Design the collar that fixes plates to the round frame tubes of a twelve-rotor drone. A drone has 36, so the year's need is 1,080.

Take the tube's axis as datum. The tube is drawn, 25 ±0.1 mm. Flat plates lie 17 mm above and 17 mm below the axis, with holes for M3 bolts 15.5 mm to each side. Those bolts are tightened to 0.5 N m, and the plates are 41 mm wide. Along the tube there is 3.3 mm of room from the collar's middle to the nearest upright plate.

The collar must slide on loose and then grip. An M3 set screw or stud from above, on the centre line, drops into a hole in the tube to place it. Worst load: 445 N between tube and plates, up or down, from a corner rotor pair at full thrust, margin included. It lives outdoors.

The same two bolts can grip the tube and hold the plates, so the collar is a block 38 × 34 × 6 mm with one slit. The bolt beside the slit draws it shut.

The bore is 25.15 mm, with a 0.7 mm lead-in, so that it slides over a 25.1 mm tube. On a 24.9 mm tube the bore's circumference must shrink by π × 0.25 = 0.8 mm. With the bolt tight the slit closes by an estimated 1.3 mm at most, so it is 1.5 mm wide and stays open.

At 0.5 N m an M3 bolt pulls about 0.5 / (0.2 × 0.003) = 830 N. The worst load asks 223 N of each, so the plates don't lift.

Aluminium 6061-T6 is milled from flat bar, tumbled and anodised; each clamp weighs about 11 g. The 3.4 mm bolt holes run 34 mm deep in 6 mm of thickness, with 1.3 mm of wall to each face, so they are drilled from both ends. A threaded M3 hole enters from the top.

The model, in FreeCAD:

```python
"""Tube clamp. A slit collar: the bolt beside the slit draws it shut, and both bolts hold the plates above and below."""

import FreeCAD as App
import Part
from FreeCAD import Vector

TUBE_D = 25
M3_CLEAR = 3.4
CLAMP_W, CLAMP_H, CLAMP_T, CLAMP_SLIT = 38, 17, 6, 1.5  # the slit stays open on the thinnest tube when its bolt is tightened to 0.5 N m
CLAMP_BOLT_X = 15.5
CLAMP_BORE, CLAMP_LEAD = TUBE_D + 0.15, 0.7  # it slides on drawn tube of 25 +-0.1, and the slit takes up the play
SIDES = (-1, 1)


def clamp_bolts(xs, ys):
    return [(x + s * CLAMP_BOLT_X, y) for x in xs for y in ys for s in SIDES]


clamp = Part.makeBox(CLAMP_W, CLAMP_T, 2 * CLAMP_H, Vector(-CLAMP_W / 2, -CLAMP_T / 2, -CLAMP_H))
clamp = clamp.makeFillet(0.5, [e for e in clamp.Edges if e.BoundBox.YLength > CLAMP_T / 2])
clamp = clamp.cut(Part.makeCylinder(CLAMP_BORE / 2, CLAMP_T, Vector(0, -CLAMP_T / 2, 0), Vector(0, 1, 0)))
rims = [e for e in clamp.Edges if isinstance(e.Curve, Part.Circle) and e.Curve.Radius > TUBE_D / 2]
clamp = clamp.makeChamfer(CLAMP_LEAD, rims)

slit = Part.makeBox(CLAMP_W, CLAMP_T, CLAMP_SLIT, Vector(0, -CLAMP_T / 2, -CLAMP_SLIT / 2))
clamp = clamp.cut(slit)
for x, y in clamp_bolts([0], [0]):
    clamp = clamp.cut(Part.makeCylinder(M3_CLEAR / 2, 2 * CLAMP_H, Vector(x, y, -CLAMP_H)))
clamp = clamp.cut(Part.makeCylinder(3 / 2, CLAMP_H))  # M3 for a set screw or a damper's stud

result = clamp.removeSplitter()
Part.show(result)
```
